A vacuum interrupter for 12 kV is to be cast into epoxy. It needs a jacket first, because the epoxy shrinks as it cures, and again in the cold.

- Interrupter: a ceramic tube, 88 mm across and 130 mm long. Beyond each end lies a groove, 5 mm wide and about 4 mm deep, and then a steel cap with a sharp 88 mm rim. The caps rise 12 mm to a flat crown, about 60 mm across.
- Upper end: a copper collar of 40 mm stands on the crown, and is cast into the epoxy itself.
- Lower end: a guide with a 44 mm flange is bonded to the bare crown later. It needs 1.2 mm of room all round.
- No air may remain against the interrupter, as it would discharge.
- The jacket must survive the hot casting, then −40 to 40 °C for the breaker's life.
- 3,600 interrupters a year.

Epoxy cast straight onto ceramic would shrink tight on it and crack, most likely at the caps' sharp rims. A layer of rubber between them gives instead. Silicone stays soft at −40 °C, stands the heat of the casting and insulates.

It is injected as a liquid round the primed interrupter, in a mould that is first pumped empty of air. So it bonds to it and fills the grooves beside the caps, where a slipped-on sleeve would trap air.

Epoxy doesn't stick to bare silicone, which shrinks several times as much as it cools. A gap could open between them, and discharge. So the jacket's outside must be primed too, before the epoxy is cast.

The layer is 2.5 mm thick on tube, rims and crowns, which makes the jacket 93 mm across. From crown to rim it runs straight over the hollow in the cap, and its corners are rounded to 5 mm. The epoxy thus meets a smooth body without notches.

At the top it closes onto the 40 mm collar. At the bottom it leaves an opening of 46.4 mm, which gives the guide's flange its 1.2 mm all round.

The model, in build123d:

```python
"""Cushion. Silicone, moulded onto the sealed interrupter. It rounds off the caps' rims, and gives as the epoxy shrinks.
z runs up the interrupter, whose ceramic tube begins at z = 429."""

import math
from build123d import *

def polar(radius, angle, about=(0, 0)):
    return (about[0] + radius * math.cos(math.radians(angle)), about[1] + radius * math.sin(math.radians(angle)))


def heading(a, b):
    return math.degrees(math.atan2(b[1] - a[1], b[0] - a[0]))


GATE_ROOM = 1.2  # round the stem guide's flange, for the vestige of its gate
STEM_SEAT_D = 32
ENVELOPE_Z = 429
ENVELOPE_L = 130
ENVELOPE_D = 88
SEAL_RING_D = 80
SEAL_RING_L = 5
CUSHION_T = 2.5
SEAL_FOOT_D, SEAL_FOOT_T, SEAL_FOOT_R = 86, 1, 0.5
SEAL_RING_SIDE = [(SEAL_FOOT_D / 2, 0), (SEAL_FOOT_D / 2, SEAL_FOOT_T), (SEAL_RING_D / 2, SEAL_FOOT_T, SEAL_FOOT_R), (SEAL_RING_D / 2, SEAL_RING_L)]
LOW_CAP_Z, HIGH_CAP_Z = ENVELOPE_Z - SEAL_RING_L, ENVELOPE_Z + ENVELOPE_L + SEAL_RING_L
CAP_T = 1.5
CAP_H = 12
STEM_GUIDE_D = 44
STEM_COLLAR_D = 40
CAP_LINE = [(STEM_SEAT_D / 2, CAP_H - CAP_T / 2), (30, CAP_H - CAP_T / 2), (36, CAP_T / 2), (ENVELOPE_D / 2, CAP_T / 2)]


def corners_of(sketch, points):
    return [vertex for vertex in sketch.vertices() if any(math.dist((vertex.X, vertex.Y), point) < 0.001 for point in points)]


def outline(*corners, plane=Plane.XY):
    """A face through the corners; a third number rounds that corner."""
    with BuildSketch(plane) as sketch:
        Polygon(*[corner[:2] for corner in corners], align=None)
        for radius in sorted({corner[2] for corner in corners if len(corner) > 2}):
            fillet(corners_of(sketch, [corner[:2] for corner in corners if corner[2:] == (radius,)]), radius)
    return sketch.sketch


def profile(*corners):
    """Half a section, as (radius, z), to revolve about z."""
    return outline(*corners, plane=Plane.XZ)


def sheet_side(middle, t, side, inside):
    """Corners of the left (side 1) or right (-1) face of a bent sheet, from its middle line and inside radius."""
    ways = [heading(a, b) for a, b in zip(middle, middle[1:])]
    corners = []
    for point, before, after in zip(middle, [ways[0], *ways], [*ways, ways[-1]]):
        turn = (after - before + 180) % 360 - 180
        corner = polar(t / 2 / math.cos(math.radians(turn / 2)), before + turn / 2 + 90 * side, point)
        corners.append((*corner, inside if turn * side > 0 else inside + t) if turn else corner)
    return corners


def both_ends(corners, low_r):
    """Half a section up the interrupter, from one end's corners (outward, with z from the cap's rim). It begins at low_r, and ends on the fixed stem's collar."""
    crown = corners[0][1]
    return [(low_r, LOW_CAP_Z - crown), *[(r, LOW_CAP_Z - z, *bend) for r, z, *bend in corners],
            *[(r, HIGH_CAP_Z + z, *bend) for r, z, *bend in corners[::-1]], (STEM_COLLAR_D / 2, HIGH_CAP_Z + crown)]


def cushion_corners(low_r):
    return both_ends([(CAP_LINE[1][0] + CUSHION_T, CAP_H + CUSHION_T, 5), (ENVELOPE_D / 2 + CUSHION_T, CAP_T + CUSHION_T, 5)], low_r)


rim, mouth = ENVELOPE_D / 2, STEM_GUIDE_D / 2 + GATE_ROOM
bottle = [*sheet_side(CAP_LINE, CAP_T, 1, 2 * CAP_T)[1:], (rim, 0), *[(r, -z, *bend) for r, z, *bend in SEAL_RING_SIDE], (rim, -SEAL_RING_L)]
with BuildPart() as cushion:
    revolve(profile(*cushion_corners(mouth), *both_ends(bottle, mouth)[::-1]), Axis.Z)

result = cushion.part
```
